In a robot's torso joint, ten loose wires pass through the middle of a fast-turning motor. The part has three tasks: shield these wires, clamp the gear's flexible cup to the output, and carry the output's angle back to a sensor behind the motor. One is needed a year. Positions are along the axis, from the sensor side.

- Cup: its boss spans 73.5 to 76.5 and has an 11 mm bore, which runs on in the output hub behind it.
- Six M4 screws on a 17 mm circle come through hub and boss. Two 3 mm dowels on an 18.5 mm circle, midway between screws, may reach into the part.
- Peak torque between cup and hub is 28 N m.
- Motor shaft: 11 mm bore from 15.5 to 58, up to 3,600 rpm; no contact allowed.
- Gear parts leave room from 58 to 73.5 within a 30 mm diameter.
- Ring magnet: 10.06 mm bore, from 6.5 to 8.5, glued on.

A flange on a long thin tube answers all three tasks in one piece. I drill it in solid bar and then turn the outside on the tailstock, because a wall of 0.9 mm would not stand drilling afterwards. Stainless steel 303 machines well, makes sound M4 threads, and hardly disturbs the magnet's field as a magnetic steel would.

The tube is 10 mm outside, which leaves 0.5 mm to the motor shaft, and 8.2 mm inside for the wires. Its ends are chamfered so that they don't cut insulation.

The flange is 25 mm across and 6.5 mm thick, so each M4 has 1.6 diameters of thread. At 5 kN a screw and a friction of 0.15, the joint holds 6 × 5,000 × 0.15 × 0.0085 = 38 N m, more than the 28 asked. The dowels end in loose 3.1 mm holes. A 10.98 mm spigot centres the part in cup and hub.

The part in build123d (millimetres):

```python
"""Torso hollow shaft."""

import math
from typing import NamedTuple
from build123d import *

class Holes(NamedTuple):
    """A set of like holes: their mouths, the way they run into the piece, and their sizes."""
    spots: list
    way: tuple
    d: float
    depth: float
    thread: float = 0  # tapped so deep; d is then the thread's size
    seat: tuple = (0, 0)  # counterbore: diameter, depth
    sink: float = 0  # diameter of a 90 degree countersink
    blind: bool = False  # it ends in the drill's point


def polar(r, degrees, *z):
    return (r * math.cos(math.radians(degrees)), r * math.sin(math.radians(degrees)), *z)


def around(r, count, z, first=0):
    return [polar(r, first + k * 360 / count, z) for k in range(count)]


NZ = (0, 0, -1)
PITCH = {2: 0.4, 2.5: 0.45, 3: 0.5, 4: 0.7, 6: 1}
LEAD = 0.4  # lead-in chamfer of bores, spigots and shaft ends
SLIP = 0.01  # play a side of a centring spigot
PIN = 3  # ISO 2338 dowels, reamed into cup and hub; their holes in this part are loose
BRAKE_ROOM = 16
CUP_BOSS = (73.5, 76.5)
CUP_BORE = 5.5
CUP_PCD = 17
TUBE_R, TUBE_BORE, TUBE_START, TUBE_FLANGE, TUBE_FLANGE_R = 5, 4.1, 22.5, 67, 12.5  # hollow shaft
TUBE_TAPS = Holes(around(CUP_PCD / 2, 6, CUP_BOSS[0]), NZ, 4, CUP_BOSS[0] - TUBE_FLANGE, thread=CUP_BOSS[0] - TUBE_FLANGE)
CUP_PIN_SPOTS = [polar(18.5 / 2, a) for a in (30, 210)]
TUBE_PINS = Holes([(*p, CUP_BOSS[0]) for p in CUP_PIN_SPOTS], NZ, PIN + 0.1, TUBE_TAPS.depth)


def hollow_shaft_outline(longer=0):
    start = TUBE_START - longer
    return [
        (TUBE_BORE, start, 0.3), (TUBE_R, start, 0.3), (TUBE_R, TUBE_FLANGE), (TUBE_FLANGE_R, TUBE_FLANGE, LEAD), (TUBE_FLANGE_R, CUP_BOSS[0], LEAD),
        (CUP_BORE - SLIP, CUP_BOSS[0]), (CUP_BORE - SLIP, CUP_BOSS[1] + 3, LEAD), (TUBE_BORE, CUP_BOSS[1] + 3, 0.3)]


def chamfered(outline):
    """The corners of an outline, with its chamfers worked out."""
    points = []
    for before, (r, z, *c), after in zip(outline[-1:] + outline, outline, outline[1:] + outline[:1]):
        for other in (before, after) if c else ():
            far = math.dist((r, z), other[:2])
            points.append((r + (other[0] - r) * c[0] / far, z + (other[1] - z) * c[0] / far))
        if not c:
            points.append((r, z))
    return points


def outline_of(points, mode=Mode.ADD):
    """Adds a polygon to the sketch, whichever way round its points run."""
    area = sum(a[0] * b[1] - a[1] * b[0] for a, b in zip(points, points[1:] + points[:1]))
    Polygon(*(points if area > 0 else points[::-1]), align=None, mode=mode)


def turn(outline, mode=Mode.ADD):
    with BuildSketch(Plane.XZ) as half:
        outline_of(chamfered(outline))
    revolve(half.sketch, Axis.Z, mode=mode)


def pegs(spots, way, d, length, mode=Mode.ADD):
    with Locations(*[Plane(spot, z_dir=way) for spot in spots]):
        Cylinder(d / 2, length, align=(Align.CENTER, Align.CENTER, Align.MIN), mode=mode)


def drill(*sets):
    for holes in sets:
        pegs(holes.spots, holes.way, holes.d - (PITCH[holes.d] if holes.thread else 0), holes.depth, Mode.SUBTRACT)
        for d, depth in ((holes.d, holes.thread), holes.seat):
            if depth:
                pegs(holes.spots, holes.way, d, depth, Mode.SUBTRACT)
        if holes.blind:
            with Locations(*[Plane(spot, z_dir=holes.way).offset(holes.depth) for spot in holes.spots]):
                Cone(holes.d / 2, 0, 0.3 * holes.d, align=(Align.CENTER, Align.CENTER, Align.MIN), mode=Mode.SUBTRACT)
        if holes.sink:
            with Locations(*[Plane(spot, z_dir=holes.way) for spot in holes.spots]):
                Cone(holes.sink / 2, 1, holes.sink / 2 - 1, align=(Align.CENTER, Align.CENTER, Align.MIN), mode=Mode.SUBTRACT)


longer = BRAKE_ROOM

with BuildPart() as shaft:
    turn(hollow_shaft_outline(longer))
    drill(TUBE_TAPS, TUBE_PINS)

result = shaft.part
```
